This panel closes the top of a 5.8 kg outdoor robot and carries its folding mast; it must come off for service. Datum: middle of the drive axle, x rearward, y right, mm. Walls, 2 thick: outer faces at x −110 and y ±150, then from x 188 at 45° to a rear wall at x 288, y ±50. Notches in their top edges, 2 deep, all cut 0.1 larger on each side: sides x −110/−71 (open in front), −41/7, 37/86, 116/166; corners 22/54, 87/119 from the knee; front y −120/−70, −25/25, 70/120; rear ±25/40. Wooden beams, 7 wide, line the side, corner and front walls inside. Mast holder: M3 at x −93 and −56, y −16.5 and 11; moment 1 N m. Stop button: M22 at (208, 72). Sonar servos: cases x −98/−86, y ±109.5/132.5; M2 at y ±107 and ±135. Cables rise at (−79, ±90). One a year.

The panel must be light, locate itself on the walls and lift off. I cut it by laser from 2 mm plywood, which puts the outline and every hole in one set-up; the screws' countersinks follow by hand with a 90° countersink.

The body of the panel stays 0.1 mm inside the walls' inner faces. Tabs reach out through the notches to the outer faces and take the sideways loads, so the screws only hold the panel down. Ten 2 mm wood screws go into the beams. Their 90° countersinks are 4.2 mm wide over 2.4 mm holes, so they go 0.9 mm deep and leave 1.1 mm of wood under the heads.

The mast's 1 N m acts over bolts 37 mm apart, which is 27 N on a pair. The servo windows are 12.2 × 23.2 mm, 0.2 mm over the cases. The stop button gets a 22.3 mm hole and the cables two of 16 mm. Four 3 mm holes lie on the centre line.

The part in CadQuery (millimetres):

```python
"""Deck. x and y run from the middle of the axle; z = 0 is the panel's underside, 84 mm above the axle, and z points up."""

from math import radians, sqrt, tan
import cadquery as cq

PLY, BEAM, PLAY = 2, 7, 0.2  # aircraft plywood, spruce, play of a tab in its slot
FRONT = -110
KNEE = 188
REAR = 288
HALF = 150
TAIL = HALF - (REAR - KNEE)  # half the rear wall
INNER = HALF - PLY
BEAM_Y = INNER - BEAM / 2
SIDES = (-1, 1)
DECK_TABS = [(FRONT + PLY, -71), (-41, 7), (37, 86), (116, 166)]
CORNER_TABS = [(22, 54), (87, 119)]
FRONT_TABS = [(-120, -70), (-25, 25), (70, 120)]
REAR_TABS = [(-40, -25), (25, 40)]
DECK_HOLE, DECK_HOLE_D = (-79, 90), 16
SPARE_D = 3
DECK_SPARES_X = (81, 90, 183, 206)
STOP = (208, 72)
STOP_D = 22
SIDE_SCREWS_X = (-18, 140)
CORNER_SCREWS = (38, 104)
FRONT_SCREW_Y = 136
M2_HOLE = 2.4
M3_HOLE = 3.4
SINK_D = 4.2
HOLDER_SCREWS = [(x, y) for x in (-93, -56) for y in (-16.5, 11)]
SONAR_X = -92
SONAR_Y = 126.5
MICRO_X = (-17, 6)
MICRO_W = 12
MICRO_HOLES = (-19.5, 8.5)


def patch(u0, u1, v0, v1):
    """A rectangular piece of the panel from edge to edge."""
    return cq.Workplane("XY").center((u0 + u1) / 2, (v0 + v1) / 2).rect(abs(u1 - u0), abs(v1 - v0)).extrude(PLY)


def outline(*points):
    """A piece of the panel with its corners at these points."""
    return cq.Workplane("XY").polyline(points).close().extrude(PLY)


def corner_point(s, run, inset):
    """A point that far along a corner wall from the knee, and that far inside its outer face."""
    return KNEE + (run - inset) / sqrt(2), s * (HALF - (run + inset) / sqrt(2))


DECK_SCREWS = (
    [(x, s * BEAM_Y) for s in SIDES for x in SIDE_SCREWS_X]
    + [corner_point(s, run, PLY + BEAM / 2) for s in SIDES for run in CORNER_SCREWS]
    + [(FRONT + PLY + BEAM / 2, s * FRONT_SCREW_Y) for s in SIDES]
)
MICRO_SCREWS = [(SONAR_X, s * (SONAR_Y + x)) for s in SIDES for x in MICRO_HOLES]


def hull_plan(inset, side_tabs):
    """The panel of the deck, with its tabs."""
    mitre = inset * tan(radians(22.5))
    half = [(FRONT + inset, HALF - inset), (KNEE - mitre, HALF - inset), (REAR - inset, TAIL - mitre)]
    panel = outline(*half, *[(x, -y) for x, y in reversed(half)])
    for s in SIDES:
        for x0, x1 in side_tabs:
            panel = panel.union(patch(max(x0, FRONT + inset), x1, s * HALF, s * (HALF - 2 * PLY)))
        for r0, r1 in CORNER_TABS:
            panel = panel.union(
                outline(
                    corner_point(s, r0, 0),
                    corner_point(s, r1, 0),
                    corner_point(s, r1, 2 * PLY),
                    corner_point(s, r0, 2 * PLY),
                )
            )
    for tab in FRONT_TABS:
        panel = panel.union(patch(FRONT, FRONT + 2 * PLY, *tab))
    for tab in REAR_TABS:
        panel = panel.union(patch(REAR - 2 * PLY, REAR, *tab))
    return panel


result = (
    hull_plan(PLY + PLAY / 2, DECK_TABS)
    .faces(">Z")
    .workplane(origin=(0, 0, PLY))
    .pushPoints([(DECK_HOLE[0], s * DECK_HOLE[1]) for s in SIDES])
    .hole(DECK_HOLE_D)
    .pushPoints([STOP])
    .hole(STOP_D + 0.3)
    .pushPoints([(x, 0) for x in DECK_SPARES_X])
    .hole(SPARE_D)
    .pushPoints(HOLDER_SCREWS)
    .hole(M3_HOLE)
    .pushPoints([(SONAR_X, s * (SONAR_Y + sum(MICRO_X) / 2)) for s in SIDES])
    .rect(MICRO_W + PLAY, MICRO_X[1] - MICRO_X[0] + PLAY)
    .cutThruAll()
    .pushPoints(MICRO_SCREWS)
    .hole(M2_HOLE)
    .pushPoints(DECK_SCREWS)
    .cskHole(M2_HOLE, SINK_D, 90)
)
```
